We need the pivot for a swinging robot hand. It turns through 90 degrees and back in every cycle, about every ten seconds, for years.

From the middle of the pivot outward, each way: an aluminium block with a 12 mm bore reaches to 28.3 mm and grips the pivot with one M6 set screw at its middle. An oiled bronze bush with a 12.04 mm bore follows from 28.5 to 38 mm, ending flush with the outside of its side plate. Beyond that there is free room.

An air cylinder, the stop and the load together press on the block with 1.5 kN, shared by the two bushes. The pivot goes into the block first, and the side plates with their bushes then slide over its ends. Dust and oil mist are about. We make 300 hands a year.

The bores set the diameter, so what remains is wear and fit. Each bush carries 750 N. The force crosses from block to bush over about 5 mm, which bends the pin at 750 × 5 / 170 = 22 MPa. Strength is no concern.

Wear is, since the pin rubs in bronze at every cycle. It is C45, hardened and ground to 11.98 mm. That slides into the block's bore by hand and leaves 0.06 mm for oil in the bushes. The smooth, hard surface makes the cheap bush the part that wears.

At 80 mm long it stands 2 mm out of each bush. The whole bush is then always in use, and the end can be pushed or gripped when the pin has to come out. Chamfers of 1 mm lead it into the block, and then lead the bushes over its ends. There is no head or groove, since the block's set screw holds it. The steel stays bare and lives on the bushes' oil.

The model, in CadQuery:

```python
"""Flip pin."""

import cadquery as cq

ARM_FOOT = (60, 20)
CHEEK = 8

radius, half = 11.98 / 2, ARM_FOOT[0] / 2 + CHEEK + 2

result = (
    cq.Workplane("XY")
    .circle(radius)
    .extrude(half, both=True)
    .faces("|Z")
    .edges()
    .chamfer(1)
)
```
